The power button of an underwater cleaner is pressed by wet fingers at the poolside. It passes the push to a sealed switch behind it. Heights are from the flat seat under the button, positive outward.

- The outer panel's face is at 5.6 mm. Its round opening is 27.2 mm at the narrowest.
- A ring on the panel's back, radius 14.1 to 15.8 mm, ends at 1.5 mm and can clamp the button.
- A locating rim on the seat is 32.9 mm inside and 1.4 mm high.
- The switch's rubber cap is 4 mm across at its top, at 1.4 mm. Its 14 mm wide base stands 0.7 mm high and spans an 8 mm hole, into which its middle sinks with the cap.
- Travel 1 mm, at about 5 N.
- A drain groove in the seat lets water behind the button, down to 2 m depth.
- Chlorine and sunlight.
- 60,000 a year.

With water on both sides, depth can't press the button, so it only has to flex and return. Silicone does that and stands up to sun and chlorine. It is pressed as one piece, without a spring or a sliding joint for grit to jam.

The visible dome is 26 mm across, with 0.6 mm of room all round in the panel's opening, and its middle stands 0.4 mm proud so that a finger finds it. Round its foot is a flange 33 mm across and 1.7 mm thick. The panel leaves 1.5 mm for it, so it is squeezed by about 12 % and can't be pulled out. The seat's rim centres it.

The top is about 2 mm thick over a ring-shaped hollow, which clears the switch cap's base when pressed. A central stem about 5 mm thick ends at 1.4 mm, just touching the cap, so none of the 1 mm travel is lost between them. The 5 N force is to be tested on samples.

The part in FreeCAD (millimetres):

```python
"""Button. A silicone dome with water on both sides: its flange is clamped between panel and seat, and its stem stands on the switch's rubber cap.
Z = 0 is the panel's face, and +Z points outward; the seat, from which the brief counts heights, lies at z = -5.6."""

import math
import FreeCAD as App
import Part
from FreeCAD import Vector

BUTTON_D = 26
TUB_FLOOR = -5.6


def outline(corners):
    """A closed wire through corners (x, z) or (x, z, radius)."""
    points = [Vector(c[0], 0, c[1]) for c in corners]
    bends = []
    for k, (corner, p) in enumerate(zip(corners, points)):
        if len(corner) > 2:
            r = corner[2]
            a = (p - points[k - 1]).normalize()
            b = (points[(k + 1) % len(points)] - p).normalize()
            turn = a.getAngle(b)
            reach = r * math.tan(turn / 2)
            middle = p + (b - a).normalize() * (r * (1 / math.cos(turn / 2) - 1))
            bends.append((p - a * reach, middle, p + b * reach))
        else:
            bends.append((p,))
    edges = []
    for bend, following in zip(bends, bends[1:] + bends[:1]):
        if len(bend) == 3:
            edges.append(Part.Arc(*bend).toShape())
        edges.append(Part.LineSegment(bend[-1], following[0]).toShape())
    return Part.Wire(edges)


def turned(profile):
    """The half section (radius, z) revolved about the Z axis."""
    return Part.Face(outline(profile)).revolve(Vector(0, 0, 0), Vector(0, 0, 1), 360)


r = BUTTON_D / 2
button = turned([
    (0, 0.4),
    (r - 3, 0.2, 4),
    (r - 0.2, -1, 1),
    (r, -3.9),
    (r + 3.4, -3.9, 0.4),
    (r + 3.5, TUB_FLOOR),
    (r - 1.7, TUB_FLOOR),
    (r - 2, -2.2, 0.8),
    (2.8, -1.8, 0.8),
    (2.6, TUB_FLOOR + 1.4),
    (0, TUB_FLOOR + 1.4),
])

result = button
Part.show(result)
```
